- Covers a toothed belt in the side of a robot's forearm.
- Datum: the wrist pulley's axis, on the forearm's flat cover seat. That pulley is 37 mm across and stands 3 mm out of the seat.
- The motor's pulley, 42 mm across its flanges, is 408 mm to the rear and 77 mm up. It stands 4 mm out.
- The seat is a rim 10 mm wide round the belt room. It is round at the wrist, 55.5 mm in radius, rises to a hump 118.5 mm above the datum and ends 491.5 mm behind it.
- Fourteen M4 threads stand 5.5 mm inside the rim's outer edge.
- Dust, splashes and knocks from parts in the cell; IP54. No screw head may stand proud.
- It comes off whenever the belt is changed.
- 400 a year, and every gram hangs on the elbow.

Sheet would be lighter work, but it would need a formed dish 5 mm deep with a flat rim, and a press tool for that does not pay at 400 a year. I mill the cover from 8 mm 6061 plate on a vacuum table and paint it.

Inside, a pocket 5 mm deep leaves a 3 mm wall and passes the motor's pulley with 1 mm of clearance. The rim keeps the full 8 mm, which lets M4 cap heads sink flush over 4 mm of metal.

The cover's rim is wider than the seat's inner edge needs. The 8 mm counterbores reach 9.5 mm in from the forearm's edge, and the pocket starts at 11. So 1.5 mm of wall still parts the screws from the belt room. A thin bead of liquid gasket, laid on the seat inside the screws, closes the joint, so dust and splashes that get past a head stay out. It is cleaned off and laid afresh at every belt change.

The outline follows the casting's edge. The outer edge is rounded to 3 mm, so parts and sleeves slide off it.

CAD program (OpenSCAD, mm):

```openscad
// Bend belt cover.
//
// X runs forward along the forearm and Z up. The brief's datum is at (795, -78, 0), and the cover's outside looks toward -Y.

$fn = 96;
OUTLINE_FN = 240;  // the outlines have large radii
EDGE_STEPS = 8;
eps = 0.01;

FOREARM_LENGTH = 795;
CLEARANCE = 4.5;  // M4
COUNTERBORE = 8;

// Outlines run counterclockwise round circles [x, z, radius]; a negative radius makes a hollow.
WRIST = [FOREARM_LENGTH, 0];
CHEEK_END = 57;
CHEEK = [[312, -12, 10], [352, 38, 60], [500, -250, -260], [WRIST.x, WRIST.y, CHEEK_END], [497, -80, 200], [368, 80, 40], [317, 70, 15]];
CHEEK_ROOM = concat([[320, -4, 6.5]], inset([for (i = [1:5]) CHEEK[i]], 11.5), [[320, 68.5, 6.5]]);
BEND_SIDE = -78;
BEND_COVER = -86;
COVER_WALL = 3;
SCREW_HEAD = BEND_SIDE - 4;

// Where the cover screws stand: 7 inside the cheek's edge, nearest to these places.
WANTED = [[335, 105], [431, 120], [528, 118], [610, 100], [690, 80], [770, 62], [850, 8], [828, -46], [745, -45], [655, -22], [565, 0], [475, 10], [385, -15], [302, 18]];
RIM_LINE = outline_points(inset(CHEEK, 7), 3600);
RIM_POINTS = [for (p = WANTED) [for (c = nearest(p, RIM_LINE)) round(10 * c) / 10]];

COVER_OUTLINE = inset(CHEEK, 1.5);
COVER_EDGE = 3;
COVER_ROOM = inset(CHEEK_ROOM, 1);  // a cover's rim is wider than the cheek's, to wall the sunk screw heads off from the belt

function inset(outline, by) = [for (c = outline) [c.x, c.y, c.z - by]];

function turn(angle) = (angle % 360 + 360) % 360;

// Direction of the normal on each line from one circle to the next.
function normals(outline) = [
    for (i = [0:len(outline) - 1])
        let (a = outline[i], b = outline[(i + 1) % len(outline)], way = [b.x - a.x, b.y - a.y])
        atan2(way.y, way.x) - acos((a.z - b.z) / norm(way))
];

// The arcs that the outline makes on its circles, joined by tangent lines.
function outline_points(outline, fn = OUTLINE_FN) =
    let (n = len(outline), angles = normals(outline))
    [
        for (i = [0:n - 1])
            let (
                c = outline[i],
                first = angles[(i + n - 1) % n],
                last = angles[i],
                sweep = c.z > 0 ? turn(last - first) : -turn(first - last),
                steps = max(1, ceil(abs(sweep) * fn / 360))
            )
            for (k = [0:steps])
                let (angle = first + sweep * k / steps)
                [c.x + c.z * cos(angle), c.y + c.z * sin(angle)]
    ];

// The point of a closed line that is nearest to p.
function nearest(p, line) =
    let (
        feet = [
            for (i = [0:len(line) - 1])
                let (a = line[i], way = line[(i + 1) % len(line)] - a)
                a + way * max(0, min(1, (p - a) * way / (way * way)))
        ],
        gaps = [for (f = feet) norm(f - p)],
        least = min(gaps)
    )
    [for (i = [0:len(feet) - 1]) if (gaps[i] == least) feet[i]][0];

// An outline extruded to a height, with the far edge rounded.
module pad(outline, height, edge) {
    levels = concat(
        [[0, 0]],
        [for (k = [0:EDGE_STEPS])
            let (a = 90 * k / EDGE_STEPS)
            [edge * (1 - cos(a)), height - edge + edge * sin(a)]]
    );
    rings = [for (l = levels) [for (p = outline_points(inset(outline, l[0]))) [p.x, p.y, l[1]]]];
    n = len(rings[0]);
    top = len(rings) - 1;
    polyhedron(
        points = [for (ring = rings) each ring],
        faces = concat(
            [[for (i = [0:n - 1]) i]],
            [[for (i = [n - 1:-1:0]) top * n + i]],
            [for (r = [0:top - 1], i = [0:n - 1])
                let (j = (i + 1) % n, low = r * n, high = low + n)
                each [[low + i, high + i, high + j], [low + i, high + j, low + j]]]
        ),
        convexity = 6
    );
}

module belt_room() {
    translate([0, 0, -eps])
        linear_extrude(height = BEND_SIDE - BEND_COVER - COVER_WALL + eps, convexity = 6)
            polygon(outline_points(COVER_ROOM));
}

module screw_holes() {
    thickness = BEND_SIDE - BEND_COVER;
    seat = BEND_SIDE - SCREW_HEAD;
    for (p = RIM_POINTS)
        translate([p.x, p.y, 0]) {
            translate([0, 0, -eps])
                cylinder(d = CLEARANCE, h = seat + 1);
            translate([0, 0, seat])
                cylinder(d = COUNTERBORE, h = thickness - seat + eps);
        }
}

module cover() {
    translate([0, BEND_SIDE, 0])
        rotate([90, 0, 0])
            difference() {
                pad(COVER_OUTLINE, BEND_SIDE - BEND_COVER, COVER_EDGE);
                belt_room();
                screw_holes();
            }
}

cover();
```
